- Acts as one tooth of the fixed ring in a cycloid reducer, forty to a unit: 200,000 a year.
- It lies loose in a groove of 6.001 mm diameter, parallel to the reducer's axis, which wraps just over half of it. It is slid in endways.
- Flat hardened rings close both ends of the groove, 24 mm apart.
- Two hardened discs, side by side, roll over its open side. Each presses on nearly half its length with up to about 2 kN in an emergency stop.
- The pin may turn in its groove. Any looseness there becomes lost motion at the robot's arm, where under 1 arcmin is allowed.
- Runs in grease.

This is a bearing roller in all but name: line contact, rolling and sliding, and a fit counted in microns. So it is made like one, from 100Cr6, cold headed from wire, hardened and ground centreless. At 200,000 a year heading wastes little steel and is quick.

The diameter is 6 mm for the 6.001 mm groove. Pins are sorted in steps of 0.001 mm and matched to each housing, which is cheaper than holding every groove and pin to one size.

A length of 23.9 mm leaves 0.1 mm between the end rings, so the pin can turn. Both ends have a cone nose, 0.4 mm across and 0.6 mm along, which leads it into the groove. Being alike at both ends, it can go in either way round.

The part in build123d (millimetres):

```python
"""Ring pin."""

from build123d import *

PIN_D, PIN_L = 6, 23.9  # sorted in grades of 0.001 to suit the housing's grooves
PIN_NOSE = (0.4, 0.6)  # lead-in at both ends, across and along

across, along = PIN_NOSE
with BuildPart() as pin:
    with BuildSketch(Plane.XZ):
        Polygon((0, 0), (PIN_D / 2 - across, 0), (PIN_D / 2, along), (PIN_D / 2, PIN_L - along), (PIN_D / 2 - across, PIN_L), (0, PIN_L), align=None)
    revolve(axis=Axis.Z)

result = pin.part
```
